This part closes an air cylinder in a robot tool changer, guides the piston's rod and carries eight 12 mm locking balls, 45 degrees apart, 11 mm above the tool face (Z = 0). It sits in a 90 x 60 x 5 mm pocket with R5 corners, over a 57.5 mm bore that ends at Z = -12, where the piston stops against it. The plate has M8 threads at ±31, ±16 mm from the axis. The 31.9 mm rod slides 11 mm and ends at Z = 22 when forward; a 3 mm dowel beside it, at 20 mm radius on the +X side, rises to Z = 2. Release air arrives through the bore's wall from +Y, at Z = -9.5. The cam moves four of the balls until their outsides lie between 23.8 and 27.2 mm from the axis, and no ball may fall out. At 0.7 MPa the balls push the part outwards with 6,600 N: 4,700 N from the tool and 1,900 N from the piston. The tool seats on the same face. Make 400 a year.

I turn the boss, spigot and bore in one piece of 7075-T6, mill the flange, index the eight ball holes, and hard anodise it as a bearing for the rod. The boss is 48 mm across, so balls drawn in to 23.8 mm disappear inside it. Each 12.1 mm hole narrows at 14 degrees near its mouth and keeps its ball. Between the holes about 220 mm² of wall is left, and 6,600 N makes 30 MPa there.

The spigot alone centres the part; the flange has 0.4 mm of play in its pocket. Deep countersinks put the screw heads 0.25 mm under the face, clear of the tool. Two flutes in the spigot lead the release air past it to the piston, below the groove for the cover's O-ring. A second groove holds the rod's seal, and a wider one at the balls stores grease. The dowel slides in a 3.2 mm hole that stops short of the ball hole above it.

The model, in CadQuery:

```python
"""Ball holder. Closes the cylinder, guides the rod and carries the balls."""

from math import radians, tan
import cadquery as cq

EDGE = 0.3  # chamfer on the edges that a hand meets
POCKET_L = 90
POCKET_H = 60
POCKET_DEPTH = 5
REGISTER_D = 57.5
REGISTER_Z = -12
DRILL_POINT = 140
FLANGE_PLAY = 0.4  # the spigot alone centres the holder
FLANGE_L, FLANGE_H, FLANGE_D = POCKET_L - FLANGE_PLAY, POCKET_H - FLANGE_PLAY, 95
BOSS_D, BOSS_H, BOSS_ROOT_R, NOSE_W, NOSE_H = 48, 22.5, 0.4, 1.5, 2.5
GUIDE_D, GUIDE_LEAD = 32, 0.3
HOLDER_SCREW_X, HOLDER_SCREW_Y, HOLDER_SCREW_D = 31, 16, 8.6
COUNTERSINK_D, COUNTERSINK_RIM = 16.5, 0.4  # DIN 74 form B, fine: keeps the heads under the face that the tool seats on
BALL_Z = 11
BALL_HOLE_D = 12.1
BALL_COUNT = 8
LIP_R, LIP_ANGLE = 22.3, 14  # from this radius outward each ball hole narrows, and keeps its ball
GREASE_D, GREASE_W = 34, 8
SPIGOT_D, SPIGOT_Z, SPIGOT_LEAD = REGISTER_D - 0.12, REGISTER_Z, 0.5  # 0.06 of play once both are anodised
COVER_GROOVE_D, COVER_GROOVE_W, COVER_GROOVE_Z = 55.1, 2, -6.8
ROD_GROOVE_D, ROD_GROOVE_W, ROD_GROOVE_Z = 35.4, 2.6, -8.5
FLUTE_D, FLUTE_DEPTH = 6, 3.4  # lead the release air past the spigot
DOWEL_R = 20
DOWEL_SLIDE_D = 3.2
DOWEL_SLIDE_DEPTH = 15.5
SIDES = (-1, 1)
HOLDER_SCREWS = [(a * HOLDER_SCREW_X, b * HOLDER_SCREW_Y) for a in SIDES for b in SIDES]
BALL_ANGLES = [k * 360 / BALL_COUNT for k in range(BALL_COUNT)]


def point_of(d, angle=DRILL_POINT):
    """Length of a drill's point."""
    return d / 2 / tan(radians(angle / 2))


def turned(profile):
    """The solid that a profile of (radius, z) sweeps about Z."""
    return cq.Workplane("XZ").polyline(profile).close().revolve(360, (0, 0, 0), (0, 1, 0))


def drilled(d, depth):
    """A blind hole from z = 0 down, with the drill's point."""
    return turned([(0, 0), (d / 2, 0), (d / 2, -depth), (0, -depth - point_of(d))])


bore, boss, spigot, hole = GUIDE_D / 2, BOSS_D / 2, SPIGOT_D / 2, BALL_HOLE_D / 2
groove = (ROD_GROOVE_Z - ROD_GROOVE_W / 2, ROD_GROOVE_Z + ROD_GROOVE_W / 2)
cover = (COVER_GROOVE_Z + COVER_GROOVE_W / 2, COVER_GROOVE_Z - COVER_GROOVE_W / 2)
grease = (BALL_Z - GREASE_W / 2, BALL_Z + GREASE_W / 2)
ring = turned([(bore, BOSS_H), (boss - NOSE_W, BOSS_H), (boss, BOSS_H - NOSE_H), (boss, 0), (spigot, 0),
               (spigot, cover[0]), (COVER_GROOVE_D / 2, cover[0]), (COVER_GROOVE_D / 2, cover[1]), (spigot, cover[1]),
               (spigot, SPIGOT_Z + SPIGOT_LEAD), (spigot - SPIGOT_LEAD, SPIGOT_Z), (bore + GUIDE_LEAD, SPIGOT_Z),
               (bore, SPIGOT_Z + GUIDE_LEAD), (bore, groove[0]), (ROD_GROOVE_D / 2, groove[0]), (ROD_GROOVE_D / 2, groove[1]), (bore, groove[1]),
               (bore, grease[0]), (GREASE_D / 2, grease[0]), (GREASE_D / 2, grease[1]), (bore, grease[1])])
ring = (
    ring.edges("%CIRCLE")
    .filter(lambda e: abs(e.radius() - boss) < 1e-4 and abs(e.Center().z) < 1e-4)
    .fillet(BOSS_ROOT_R)
)
lip = boss + 0.5 - LIP_R
ball_hole = (
    turned([(0, bore - 2), (hole, bore - 2), (hole, LIP_R), (hole - lip * tan(radians(LIP_ANGLE)), LIP_R + lip), (0, LIP_R + lip)])
    .rotate((0, 0, 0), (0, 1, 0), 90)
    .translate((0, 0, BALL_Z))
)
slide_hole = (
    drilled(DOWEL_SLIDE_D, DOWEL_SLIDE_DEPTH)
    .rotate((0, 0, 0), (1, 0, 0), 180)
    .translate((DOWEL_R, 0, SPIGOT_Z))
)
flutes = (
    cq.Workplane("XY", origin=(0, 0, SPIGOT_Z))
    .pushPoints([(0, side * REGISTER_D / 2) for side in SIDES])
    .circle(FLUTE_D / 2)
    .extrude(FLUTE_DEPTH)
)

holder = (
    cq.Workplane("XY")
    .circle(FLANGE_D / 2)
    .extrude(-POCKET_DEPTH)
    .intersect(cq.Workplane("XY").rect(FLANGE_L, FLANGE_H).extrude(-POCKET_DEPTH))
    .faces(">Z")
    .edges()
    .chamfer(EDGE)
    .cut(cq.Workplane("XY").circle(boss - 1).extrude(POCKET_DEPTH, both=True))
    .union(ring)
)
holder = (
    holder.copyWorkplane(cq.Workplane("XY"))
    .pushPoints(HOLDER_SCREWS)
    .hole(COUNTERSINK_D, COUNTERSINK_RIM)
    .copyWorkplane(cq.Workplane("XY", origin=(0, 0, -COUNTERSINK_RIM)))
    .pushPoints(HOLDER_SCREWS)
    .cskHole(HOLDER_SCREW_D, COUNTERSINK_D, 90, POCKET_DEPTH)
)
for angle in BALL_ANGLES:
    holder = holder.cut(ball_hole.rotate((0, 0, 0), (0, 0, 1), angle))

result = holder.cut(flutes).cut(slide_hole)
```
